This is the straight middle of a hanging robot's upper arm. Distances are down from the shoulder axis. A fork joins it at 215 mm and another at 800 mm; both are machined to suit your part and may reach 60 mm into it. Three toothed belts run inside, needing a clear passage 80 mm deep (fore and aft) and 46 mm wide, and must be threaded by hand from the front. A 440 × 48 mm lid, centred at 510 mm, closes the front with five M4 screws 100 mm apart.

On one side sit two hose clamps, at 500 mm (turned 35°, its front screw higher) and 720 mm, each on two M4 threads 28 mm apart, and an M4 earth stud at 640 mm, 42 mm behind centre. The other side takes three M4 clips at 730 mm, 20 mm apart. In front, a moving rod's surface comes to within 73 mm of the centre line. Bending reaches 630 N m fore and aft, torsion 400 N m. Paint mist outside; 60 a year.

The belts want a hollow arm and the torsion wants a closed one, so a box tube suits both. A 6063 extrusion, 110 × 60 × 4 mm, is sawn to 585 mm and milled.

Inside it measures 102 × 52 mm. Around the 80 mm belt passage that leaves 11 mm front and back for solid metal in the forks' ends. Sixteen M5 screws go into it through the sides, and two M4 screws join the upper fork in front. The 4 mm wall also holds the M4 threads for lid, clamps, clips and earth stud directly.

Four slots, 76 × 36 mm, open the front for threading belts. One long opening would cost much of the torsional stiffness, so 24 mm of wall stays between slots. At a slot the section modulus is about 25,000 mm³, and 630 N m gives 25 MPa. The front face lies 55 mm from the centre line, clear of the rod with the lid on.

The part in CadQuery (millimetres):

```python
"""Upper arm."""

import math

import cadquery as cq

CLEAR = {3: 3.4, 4: 4.5, 5: 5.5, 6: 6.6, 8: 9, 10: 11, 12: 13.5, 16: 17.5}
HOSE_CLAMP_SCREWS = (-14, 14)
ARM_BOND = (-42, -640)
ARM_DEPTH, ARM_WIDTH, ARM_WALL, ARM_ENDS = 110, 60, 4, (-215, -800)
ARM_SCREWS = [(x, z) for x in (-45.5, 45.5) for z in (ARM_ENDS[0] - 12, ARM_ENDS[0] - 48, ARM_ENDS[1] + 12, ARM_ENDS[1] + 48)]
ARM_FRONT_SCREWS = [(y, ARM_ENDS[0] - 19) for y in (-13, 13)]
ARM_PLUGS = [(x, -730) for x in (-20, 0, 20)]  # screws that close the threads for the user's hose clips
ARM_LID_Z = -510
ARM_LID_SCREWS = range(-200, 201, 100)
ARM_HATCH = (76, 36)
ARM_CLAMPS = ((-500, 35), (-720, 0))  # height, and the angle by which the front screw is turned up


def box_tube(width, depth, wall, length):
    return (
        cq.Workplane("XY")
        .box(width, depth, length, centered=(True, True, False))
        .edges("|Z")
        .fillet(wall)
        .faces(">Z")
        .workplane()
        .rect(width - 2 * wall, depth - 2 * wall)
        .cutThruAll()
    )


half = ARM_WIDTH / 2
clamp_screws = [
    (x * math.cos(math.radians(slant)), z + x * math.sin(math.radians(slant)))
    for z, slant in ARM_CLAMPS
    for x in HOSE_CLAMP_SCREWS
]

# each wall is cut from its own plane, through that wall only
front = cq.Workplane("YZ", origin=(ARM_DEPTH / 2 - ARM_WALL, 0, 0))
left = cq.Workplane("XZ", origin=(0, half, 0))
right = cq.Workplane("XZ", origin=(0, ARM_WALL - half, 0))

arm = (
    box_tube(ARM_DEPTH, ARM_WIDTH, ARM_WALL, ARM_ENDS[0] - ARM_ENDS[1])
    .translate((0, 0, ARM_ENDS[1]))
    .cut(cq.Workplane("XZ").pushPoints(ARM_SCREWS).circle(CLEAR[5] / 2).extrude(half, both=True))
    .cut(front.pushPoints(ARM_FRONT_SCREWS).circle(CLEAR[4] / 2).extrude(ARM_WALL))
    .cut(right.pushPoints(ARM_PLUGS).circle(4 / 2).extrude(ARM_WALL))
    .cut(left.pushPoints([ARM_BOND] + clamp_screws).circle(4 / 2).extrude(ARM_WALL))
    .cut(front.pushPoints([(0, ARM_LID_Z + z) for z in ARM_LID_SCREWS]).circle(4 / 2).extrude(ARM_WALL))
)

# hatches for threading the belts
hatches = (
    front.pushPoints([(0, ARM_LID_Z + z + ARM_LID_SCREWS.step / 2) for z in ARM_LID_SCREWS[:-1]])
    .slot2D(*ARM_HATCH, angle=90)
    .extrude(ARM_WALL)
)

result = arm.cut(hatches)
```
